Background: the rear of a servo motor in a robot joint needs a closing piece that holds the rear bearing, a brake and the drive electronics.

Requirements, measured rearward from the motor case's end face:

- Motor case: bore 104.06, outside 120, four M3 threads on a 112 circle, the first at 20°. The windings end 5 mm in front of the face.
- The whole motor is later pushed through a 120 mm housing bore, which only the case may touch.
- Bearing 30 × 42 × 7 from 0 to 7; it locates the shaft and is preloaded forward with 60 N.
- Brake 72 across from 7 onward, three M3 screws on a 64 circle from 0°, 4.5 Nm.
- Two heat-conducting posts at 45° and 135°, each with two M3 screws 39.5 out and 7 either side of the radius.
- Two M3 studs on an 80 circle at 225° and 315°.
- Motor leads come out at 90°, just outside the brake.
- 300 a year.

The piece carries little force: the brake's 4.5 Nm is 47 N at each of its three screws. It must conduct heat from the two posts and hold a bearing true, so it is aluminium 6061, turned from hollow bar and then drilled, tapped and notched.

A spigot 2 mm long centres it in the case. The flange is 7 mm thick, the bearing's width, so the bearing lies between a lip of 38 mm bore in front and the brake behind. The lip takes the preload, and no retaining ring is needed.

The outside is 119.6, so it passes the 120 housing bore without touching.

All threads for brake, posts and studs run through the full 9 mm, which is simpler to tap than blind holes. The leads pass a notch 6 mm wide, open to the rim so that plugs needn't be threaded through. It starts 36.5 from the axis, half a millimetre outside the brake.

The model, in FreeCAD:

```python
"""End shield large. Holds the locating bearing between its shoulder and the brake, and carries the board; the motor's leads pass its notch.
z runs rearward, and the motor case's end face is at z = 138."""

import math
import FreeCAD as App
import Part
from FreeCAD import Vector

CLEARANCE = {3: 3.4}
LEAD_IN = 0.4
BOND = 0.06
CENTRING = 0.01  # least play (H6/g5) of the spigot in the motor case's bore, on the diameter
BEARING_PLAY = 0.008

case_d = 120
stator_d = 104
rear_od = 42
brake_d = 72
brake = (64, 3, 3)  # circle, count, thread
posts = 80

SHIELD = 7
PILOT = 2
BRIDGE_SCREWS = (39.5, 7)
BRIDGE_ANGLES = (45, 135)

case_end = 138
front = case_end - PILOT
shield = case_end + SHIELD
lead_r = brake_d / 2 + 3.5
Z = Vector(0, 0, 1)


def circle(d, count, start=0):
    return [(d / 2 * math.cos(a), d / 2 * math.sin(a)) for a in (math.radians(start + 360 * k / count) for k in range(count))]


def drill(spots, d):
    """Cylinders for through holes at the given spots."""
    return [Part.makeCylinder(d / 2, shield - front, Vector(x, y, front), Z) for x, y in spots]


def end_shield_section():
    """The section (radius, z) of the turned piece, with its edges chamfered."""
    spigot = (stator_d + BOND - CENTRING) / 2
    rim = (case_d - 0.4) / 2
    seat = (rear_od + BEARING_PLAY) / 2
    shoulder = (rear_od - 4) / 2
    c = LEAD_IN
    return [
        (spigot - c, front), (spigot, front + c),
        (spigot, case_end),
        (rim - c, case_end), (rim, case_end + c),
        (rim, shield - c), (rim - c, shield),
        (seat + c, shield), (seat, shield - c),
        (seat, case_end),
        (shoulder + c, case_end), (shoulder, case_end - c),
        (shoulder, front + c), (shoulder + c, front),
    ]


points = [Vector(r, 0, z) for r, z in end_shield_section()]
section = Part.Face(Part.makePolygon(points + points[:1]))
body = section.revolve(Vector(0, 0, 0), Z, 360)

# Heat bridges stand in place of the two standoffs next to the power switches.
feet = []
for angle in BRIDGE_ANGLES:
    turned = App.Rotation(Z, angle)
    for side in (1, -1):
        foot = turned.multVec(Vector(BRIDGE_SCREWS[0], side * BRIDGE_SCREWS[1], 0))
        feet.append((foot.x, foot.y))

holes = drill(circle((case_d + stator_d) / 2, 4, 20), CLEARANCE[3])
holes += drill(circle(*brake[:2]), brake[2])
holes += drill(feet + circle(posts, 4, 45)[len(BRIDGE_ANGLES):], 3)

# notch for the motor's leads
w = 6 / 2
a, b = Vector(-w, lead_r, front), Vector(w, lead_r, front)
c, d = Vector(w, case_d, front), Vector(-w, case_d, front)
outline = Part.Wire([
    Part.Arc(a, Vector(0, lead_r - w, front), b).toShape(),
    Part.LineSegment(b, c).toShape(),
    Part.LineSegment(c, d).toShape(),
    Part.LineSegment(d, a).toShape(),
])
notch = Part.Face(outline).extrude(Vector(0, 0, SHIELD + PILOT))

result = body.cut(holes).cut(notch)
Part.show(result)
```
